- Carries the magnet rotor of a small servo motor, and drives a gear at one end and a brake and angle magnet at the other.
- Datum: the motor's mounting face is z = 0, with z towards the brake.
- Ball bearings 5 × 13 × 4 mm at z = 1.5 to 5.5 and 26.5 to 30.5. The first is fixed; a spring loads the second towards it.
- Rotor ring: 12 mm bore, z = 10 to 23, bonded, put on from the brake end.
- Sun gear: D-shaped bore, 5 mm with a flat 2 mm from the axis, from z = 0 down to -5.5.
- Brake hub: the same D-shaped bore, z = 33.7 to 39.7.
- Magnet holder: round 5 mm bore, z = 40 to 44. A magnetic sensor sits just beyond.
- 0.18 N m at 3,500 rpm. Dry, enclosed.
- 500 a year.

Torque hardly matters here: 16 × 180 / (π × 4.48³) = 10 MPa, even where a flat leaves 4.48 mm of the shaft. The neighbours and their order of fitting set the shape.

A 14 mm collar stops the rotor ring, which is bonded on an 11.96 mm seat. On both sides the shaft drops to 7 mm, which gives each bearing's inner ring a shoulder. The bearing seats are 5.006 mm for a light press. The ends beyond them are 4.96 mm, so bearings slide over them freely and adhesive has room under the gear and the magnet holder.

Two milled flats, 5.5 and 11 mm long, drive the gear and the brake. The shaft is 49 mm long in all.

I turn it from each end in a collet. The steel is 303, which cuts cleanly, does not rust and is barely magnetic, so it leads little of the brake's field to the sensor.

The model, in CadQuery:

```python
"""Rotor shaft."""

import cadquery as cq

LEAD_IN = 0.4
GLUE_PLAY = 0.04
BEARING_NIP = 0.006
MOTOR_L = 28
MOTOR_FLOOR = 5.5
MOTOR_BEARING = (5, 13, 4)  # 695
STATOR_Z = 10.5
STACK = 12
ROTOR_BORE = 12
ROTOR_L = 13
SHIELD_SPIGOT_H = 1.5
SHAFT_L, SHAFT_OUT, SHAFT_FLAT, SHAFT_COLLAR_D, SHAFT_COLLAR_T, SHAFT_SHOULDER_D = 49, 5, 2, 14, 1.5, 7
SHAFT_D = MOTOR_BEARING[0]
JOURNAL_D, SHAFT_END_D, FLAT_L = SHAFT_D + BEARING_NIP, SHAFT_D - GLUE_PLAY, (5.5, 11)
ROTOR_Z = STATOR_Z + (STACK - ROTOR_L) / 2


def rim(body, d, z):
    """The round edges of that diameter at that height."""
    return [
        e
        for e in body.edges("%CIRCLE").vals()
        if abs(e.radius() - d / 2) < 1e-3 and abs(e.Center().z - z) < 1e-3
    ]


SHAFT_STEPS = [
    (SHAFT_END_D, MOTOR_FLOOR - MOTOR_BEARING[2]),
    (JOURNAL_D, MOTOR_FLOOR),
    (SHAFT_SHOULDER_D, ROTOR_Z - SHAFT_COLLAR_T),
    (SHAFT_COLLAR_D, ROTOR_Z),
    (ROTOR_BORE - GLUE_PLAY, ROTOR_Z + ROTOR_L),
    (SHAFT_SHOULDER_D, MOTOR_L - SHIELD_SPIGOT_H),
    (JOURNAL_D, MOTOR_L - SHIELD_SPIGOT_H + MOTOR_BEARING[2]),
    (SHAFT_END_D, SHAFT_L - SHAFT_OUT),
]


def make_rotor_shaft():
    top = SHAFT_L - SHAFT_OUT
    start = -SHAFT_OUT
    profile = [(0, start)]
    for d, end in SHAFT_STEPS:
        profile += [(d / 2, start), (d / 2, end)]
        start = end
    profile.append((0, top))
    shaft = cq.Workplane("XZ").polyline(profile).close().revolve(360, (0, 0), (0, 1))

    edges = rim(shaft, SHAFT_END_D, -SHAFT_OUT) + rim(shaft, SHAFT_END_D, top) + rim(shaft, *SHAFT_STEPS[4])
    shaft = shaft.newObject(edges).chamfer(LEAD_IN)

    # Flats for the reducer's sun and the brake's hub
    for z, length in zip((-SHAFT_OUT, top), FLAT_L):
        flat = cq.Workplane("XY", origin=(SHAFT_FLAT + SHAFT_D / 2, 0, z)).box(SHAFT_D, SHAFT_D, 2 * length)
        shaft = shaft.cut(flat)
    return shaft


result = make_rotor_shaft()
```
